- It sits on a small motor's shaft and drives a bronze wheel of 35 teeth, one tooth a turn. With the motor off, the wheel must not drive it back.
- Datum: the motor's front face, distances along the shaft.
- Shaft: 2.3 mm, ends at 12.5 mm. From 7.5 to 11.5 mm it has a straight knurl of 2.4 mm; the rest is plain.
- Wheel: module 0.6, pitch radius 10.54 mm, axis crossing at 15.5 mm and 14.14 mm to the side.
- Room: radius 5 mm, since a screwdriver passes on both sides; a wall stands at 21.5 mm. Screw heads reach 5 mm from the face.
- Duty: 9,000 rpm in grease, 22 mN m and 37 N of thrust at peak.
- Quantity: 120,000 a year.

To hold the wheel at rest the lead angle must be small. A single start on a pitch diameter of 7.2 mm gives 4.8°, which locks with friction above about 0.08. The pitch diameter also fits the centre distance: 3.6 + 10.54 = 14.14 mm.

The worm is turned from tempered 42CrMo4 in one chucking, so that bore and thread run true at 9,000 rpm.

It is 13 mm long and starts at 7.5 mm, clear of the screw heads, and ends 1 mm short of the wall. The bore is 2.3 mm and 5 mm deep, so the shaft bottoms in it. The knurl cuts into the first 4 mm and carries the torque, while the plain end centres the worm.

The wheel meshes beyond the shaft's end, 8 mm into the worm. Full thread runs from about 3 to 11.5 mm, well past the teeth in contact on both sides. At the thread's root 1.7 mm of steel surrounds the bore.

CAD program (build123d, mm):

```python
"""Worm. Single start, right hand. The bore opens at z = 0, and the motor's shaft bottoms in it."""

import math
from build123d import *

WORM_M = 0.6
WORM_Q = 12
WORM_ANGLE = math.degrees(math.asin(1 / WORM_Q))  # under 5 degrees, so that it locks itself at rest
WORM_LEAD = math.pi * WORM_M / math.cos(math.radians(WORM_ANGLE))
WORM_R, WORM_L, WORM_NECK, WORM_START = WORM_M * WORM_Q / 2, 13, 2.5, 7.5
WORM_TIP_R, WORM_ROOT_R, WORM_BORE = WORM_R + WORM_M, WORM_R - 1.25 * WORM_M, 2.3
WORM_GROOVE, PRESSURE_ANGLE = 0.42, 20  # the groove's width at its root
MOTOR_SHAFT_L = 12.5


def turned(profile):
    """A solid of revolution about Z from (radius, z) corners."""
    with BuildPart() as solid:
        with BuildSketch(Plane.XZ):
            with BuildLine():
                Polyline(*profile, close=True)
            make_face()
        revolve(axis=Axis.Z)
    return solid.part


neck, depth = WORM_ROOT_R - 0.1, MOTOR_SHAFT_L - WORM_START
outer = WORM_TIP_R + 0.2
mouth = WORM_GROOVE / 2 + (outer - WORM_ROOT_R) * math.tan(math.radians(PRESSURE_ANGLE))
section = Face(Wire.make_polygon([(WORM_ROOT_R, 0, -WORM_GROOVE / 2), (outer, 0, -mouth), (outer, 0, mouth), (WORM_ROOT_R, 0, WORM_GROOVE / 2)]))
groove = Solid.sweep(section, Wire([Edge.make_helix(WORM_LEAD, WORM_LEAD, WORM_R)]), is_frenet=True)
with BuildPart() as worm:
    add(turned([(WORM_BORE / 2 + 0.3, 0), (neck - 0.2, 0), (neck, 0.2), (neck, WORM_NECK - 1), (WORM_TIP_R, WORM_NECK + 0.45), (WORM_TIP_R, WORM_L - WORM_TIP_R + neck),
                (neck, WORM_L), (0, WORM_L), (0, depth + 1.1), (1, depth + 0.5), (1, depth), (WORM_BORE / 2, depth), (WORM_BORE / 2, 0.3)]).rotate(Axis.Z, 90))
    for k in range(math.ceil(WORM_L / WORM_LEAD) + 1):
        add(groove.moved(Pos(0, 0, k * WORM_LEAD)), mode=Mode.SUBTRACT)

result = worm.part
```
